Please design the frame for a lift-out pool filter. It carries 0.3 mm nylon cloth with 180 µm openings, which lies in the datum plane, the tray's flat rim. Origin at the centre.

- Tray lip, inside: a circle of radius 163.9 mm. Ends cut by arcs of radius 182.6 mm, centred 20 mm past the middle. Sides cut at y = ±126.9, rising outward at 33° beyond x = ±60. Flats 37.7 mm wide, 159.9 mm out on the four diagonals.
- Tray opening: 241 mm wide and 306 mm long, its ends arcs of radius 160.3 mm, centred 7.1 mm past the middle. Round the box stands the tray's well, open below; its rim lies in the datum plane, 107.4 × 131.4 mm inside and 112.1 × 136.1 mm outside.
- Shell: presses down 7 mm above the datum. Screw heads hang from it to 4.6 mm above the datum at (±124, 0) and (±136, ±46).
- Sealed box: passes down through the middle, 105.7 × 129.7 mm at 18 mm up, tapering 0.6° a side; its bosses press down there.
- Free height 40 mm where |x| is under 20 and |y| from 78 to 110.

Water rises at 1.2 L/s, with up to 1 kPa across the cloth. Air under wet cloth must escape. Owners rinse it by hand. 40,000 a year.

The cloth must be held flat, sealed at its edges and rinsed many times. PP moulded directly onto it needs no glue, and stands chlorine and rough handling.

The outer rim is 7 mm high, so the shell clamps it on the tray. A collar 18 mm high surrounds the box and is held down by its bosses. The collar tapers with the box and leaves about 0.4 mm, so that the box drops in easily. But the well below is open to the pool, so the filter as drawn is not sealed here: at 1 kPa water passes this gap of 450 × 0.4 mm at some 0.55 m/s. That is 0.1 L/s, a twelfth of the flow, unfiltered and with sand up to 0.4 mm. The collar's foot must get a thin lip of soft TPE, moulded on, that bends down against the box.

Four ribs cross the frame, 2.6 mm wide and 4 mm high. At 1 kPa the worst carries an 85 mm strip over some 91 mm: about 88 N·mm, or 13 MPa.

Wet cloth with 180 µm openings holds air against some 160 mm of water. Two chimneys at y = ±85 therefore rise 20 mm. Their bore narrows from 4 to 2 mm; a bubble leaves a 2 mm mouth at about 15 mm of head. The chimneys' bores draw downward and all other faces upward, so the mould has no slides.

The part in CadQuery (millimetres):

```python
"""Filter frame. Moulded onto the mesh. The shell holds its rim down, the sealed box its collar.

The part's z = 0 is the datum plane. The constants that end in _Z count from the pool's floor, 58 below it.
"""

from math import acos, asin, cos, degrees, radians, sin, sqrt, tan
import cadquery as cq

WALL = 2.5
DRAFT = 0.7
RIM_Z = 58
SHELL_R = 168.5
WAIST_X, WAIST_Y, WAIST_ANGLE, WAIST_R, LOBE_R = 59, 131.5, 33, 30, 20
CHANNEL_W = 28.5
NOTCH_AT = 164.5
CAP_R, CAP_BACK = 190, 20  # each end is an arc whose centre lies past the middle
CAP_WALL = 2.2
SHELF_Z = 67.5  # upper face of the shell's wall that presses on the rim
TUB_TOP = (155, 123, 8)
TUB_CORNER_R = 20
BOX_X = 106
BOX_Y = 130
BOX_R = 12
BOX_BOSS_Z = 76
MESH_T, FRAME_IN, FRAME_T, FRAME_RIBS = 0.3, 5.1, 2.2, (0, 47, 90, 133)
CHIMNEYS, CHIMNEY_HIGH, CHIMNEY_BORE, CHIMNEY_MOUTH = [(0, 85), (0, -85)], 20, 4, 2


def polar(r, angle):
    return r * cos(radians(angle)), r * sin(radians(angle))


def arc(centre, r, start, end):
    """Start, middle and end of an arc between two angles."""
    points = [polar(r, angle) for angle in (start, (start + end) / 2, end)]
    return [(centre[0] + x, centre[1] + y) for x, y in points]


def outline(quarter, tip):
    """A closed wire from its first quarter. Between two ends stands the middle of an arc, or None for a straight."""
    half = [p and (p[0], -p[1]) for p in quarter[::-1]] + [tip] + quarter
    path = half + [None] + [p and (-p[0], -p[1]) for p in half]
    wire = cq.Workplane("XY").moveTo(*path[0])
    for middle, end in zip(path[1::2], path[2::2]):
        wire = wire.threePointArc(middle, end) if middle else wire.lineTo(*end)
    return wire.close().val()


def drafted(wire, z0, z1, draft=DRAFT):
    """An outline raised from z0, where it has its size, to z1, where the draft has made it smaller."""
    solid = cq.Solid.extrudeLinear(wire, [], cq.Vector(0, 0, z1 - z0), draft)
    return cq.Workplane(obj=solid).translate((0, 0, z0))


def plan(by):
    """The body in plan: a circle with cut ends, a waist on each side and a flat on each diagonal."""
    shell_r, cap_r = SHELL_R + by, CAP_R + by - CAP_WALL - 0.6
    cap = degrees(acos((cap_r ** 2 - shell_r ** 2 - CAP_BACK ** 2) / (2 * CAP_BACK * shell_r)))

    half = CHANNEL_W / 2 - by
    notch = degrees(asin(half / shell_r))
    (x, y), (dx, dy) = polar(NOTCH_AT + by, 45), polar(half, 135)

    side = WAIST_ANGLE - 90
    nx, ny = polar(1, side)
    lobe = side + degrees(acos((WAIST_X * nx + WAIST_Y * ny + LOBE_R) / (SHELL_R - LOBE_R)))
    waist = (WAIST_X - WAIST_R * tan(radians(WAIST_ANGLE / 2)), WAIST_Y + WAIST_R)

    quarter = (
        arc((0, 0), shell_r, cap, 45 - notch)
        + [None, (x - dx, y - dy), None, (x + dx, y + dy), None]
        + arc((0, 0), shell_r, 45 + notch, lobe)
        + arc(polar(SHELL_R - LOBE_R, lobe), LOBE_R + by, lobe, WAIST_ANGLE + 90)[1:]
        + [None]
        + arc(waist, WAIST_R - by, side, -90)
    )
    return outline(quarter, (cap_r - CAP_BACK, 0))


def box_plan(by=0.0):
    return cq.Workplane("XY").rect(BOX_X - 2 * BOX_R, BOX_Y - 2 * BOX_R).offset2D(BOX_R + by).val()


def tub_plan(sink=0.0):
    """Section of the tray's lower body at the rim."""
    tip, half, back = TUB_TOP[0] - 1.08 * sink, TUB_TOP[1] - sink, TUB_TOP[2]
    r = TUB_CORNER_R - sink
    reach, y = tip + back - r, half - r
    corner = (sqrt(reach ** 2 - y ** 2) - back, y)
    return outline(arc(corner, r, degrees(asin(y / reach)), 90), (tip, 0))


def make_mesh():
    """Nylon cloth of 180 micrometres."""
    return (
        drafted(plan(-FRAME_IN - 2.5), 0, MESH_T, 0)
        .cut(drafted(box_plan(3.2), 0, MESH_T, 0))
        .cut(cq.Workplane("XY").pushPoints(CHIMNEYS).circle((CHIMNEY_BORE + 4) / 2).extrude(MESH_T))
    )


def chimney_bores():
    """Wet cloth holds air. It leaves by two chimneys, whose height is more than the head that a bubble needs at their mouth."""
    return [cq.Solid.makeCone(CHIMNEY_BORE / 2, CHIMNEY_MOUTH / 2, CHIMNEY_HIGH, cq.Vector(*at, 0)) for at in CHIMNEYS]


rim_high, collar_high = SHELF_Z - WALL - RIM_Z, BOX_BOSS_Z - RIM_Z

frame = (
    drafted(plan(-FRAME_IN), 0, rim_high, 1)
    .cut(drafted(plan(-FRAME_IN - 1.8), rim_high, FRAME_T, 1))
    .cut(drafted(tub_plan(WALL + 1), rim_high, -1, 1))
)

inside = drafted(plan(-FRAME_IN - 1), 0, rim_high, 0)
rib = cq.Workplane("XY").rect(360, 2.6).extrude(rim_high - 3, taper=2)
for angle in FRAME_RIBS:
    frame = frame.union(rib.rotate((0, 0, 0), (0, 0, 1), angle).intersect(inside))

frame = (
    frame.union(drafted(box_plan(6.5), 0, FRAME_T, 1))
    .union(drafted(box_plan(2.7), 0, collar_high))
    .cut(drafted(box_plan(0.25), collar_high, -1, 0.6))
    .union(cq.Workplane("XY").pushPoints(CHIMNEYS).circle((CHIMNEY_BORE + 10) / 2).extrude(FRAME_T, taper=1))
)

for at in CHIMNEYS:
    chimney = cq.Solid.makeCone((CHIMNEY_BORE + 3.6) / 2, (CHIMNEY_MOUTH + 3.4) / 2, CHIMNEY_HIGH - 1, cq.Vector(*at, 1))
    frame = frame.union(cq.Workplane(obj=chimney))
for bore in chimney_bores():
    frame = frame.cut(cq.Workplane(obj=bore))

result = frame.cut(make_mesh())
```
